Design the gear that takes 0.5 N m at 54 rpm from a small gearmotor to a worm's shaft beside it at equal speed, in a greased housing, 300 a year. The gearmotor's 4 mm shaft stands 9 mm out of an aluminium deck and has a flat 0.5 mm deep along all of that length and a 0.3 mm chamfer at its end; the mating gear has 18 teeth of module 1 and 20° pressure angle, its axis is 18 mm away, and its teeth lie from 0.5 to 5 mm above the deck. The pocket round the new gear is 21.2 mm wide and 10 mm high.

Equal speed at 18 mm between the axes calls for 18 teeth of module 1, like the mate. The outside is then 20 mm, which leaves 0.6 mm all round in the pocket. The teeth are thinned by 0.1 mm for backlash.

The face is 4.5 mm wide, as wide as the mating teeth. The tooth force is 500 / 9 = 56 N, and the root stress about 56 / (4.5 x 1 x 0.31) = 40 MPa, which brass stands. C360 turns and hobs quickly, and this gear turns slowly and in grease.

A hub 13 mm across and 4.5 mm high stands on top of the teeth. It gives room for a radial M3 set screw, which bears on the shaft's flat and can be undone for service. The bore is 4.02 mm, a close sliding fit. Its chamfer is at the hub's end, but the gear goes onto the shaft teeth first, so it is the chamfer on the shaft's end that leads the two together. The total height of 9 mm fits under the pocket's roof.

CAD program (CadQuery, mm):

```python
"""Motor gear. z = 0 is the lower face of the teeth, 0.5 mm above the deck; the hub points up."""

import math
import cadquery as cq

LEAD_IN = 0.4


def polar(centre, radius, angle):
    """The point at that radius and angle from a centre, in the centre's plane."""
    return centre[0] + radius * math.cos(math.radians(angle)), centre[1] + radius * math.sin(math.radians(angle))


GEAR_MODULE = 1
GEAR_TEETH = 18
GEAR_FACE = 4.5
GEAR_HUB_D = 13
GEAR_HUB_L = 4.5
GEAR_BACKLASH = 0.1
GEARMOTOR_SHAFT = (4, 12)


def gear_outline(module, teeth, backlash):
    """The closed outline of a gear with involute teeth of 20 degrees pressure angle, the first pointing along x."""
    pitch = module * teeth / 2
    base, root, tip = pitch * math.cos(math.radians(20)), pitch - 1.25 * module, pitch + module
    involute = lambda r: math.degrees(math.tan(math.acos(base / r)) - math.acos(base / r))
    half = lambda r: math.degrees((math.pi * module / 2 - backlash) / (2 * pitch)) + involute(pitch) - involute(max(r, base))
    radii = [max(root, base) + (tip - max(root, base)) * k / 4 for k in range(5)]
    step = 360 / teeth

    outline = cq.Workplane("XY").moveTo(*polar((0, 0), root, -half(root)))
    for i in range(teeth):
        way = i * step
        rising = [polar((0, 0), r, way - half(r)) for r in radii]
        falling = [polar((0, 0), r, way + half(r)) for r in reversed(radii)]
        outline = (
            outline.lineTo(*rising[0])
            .spline(rising[1:], includeCurrent=True)
            .threePointArc(polar((0, 0), tip, way), falling[0])
            .spline(falling[1:], includeCurrent=True)
            .lineTo(*polar((0, 0), root, way + half(root)))
            .threePointArc(polar((0, 0), root, way + step / 2), polar((0, 0), root, way + step - half(root)))
        )
    return outline.close()


GEAR_H = GEAR_FACE + GEAR_HUB_L
SET_SCREW_Z = GEAR_FACE + GEAR_HUB_L / 2
MOTOR_GEAR_BORE = GEARMOTOR_SHAFT[0] + 0.02
bore = MOTOR_GEAR_BORE

set_screw = cq.Workplane("YZ").center(0, SET_SCREW_Z).circle(3 / 2).extrude(GEAR_HUB_D)

gear = (
    gear_outline(GEAR_MODULE, GEAR_TEETH, GEAR_BACKLASH)
    .extrude(GEAR_FACE)
    .union(cq.Workplane("XY").circle(GEAR_HUB_D / 2).extrude(GEAR_H))
    .faces(">Z")
    .workplane(origin=(0, 0, GEAR_H))
    .cskHole(bore, bore + 2 * LEAD_IN, 90)
    .cut(set_screw)
)

result = gear
```
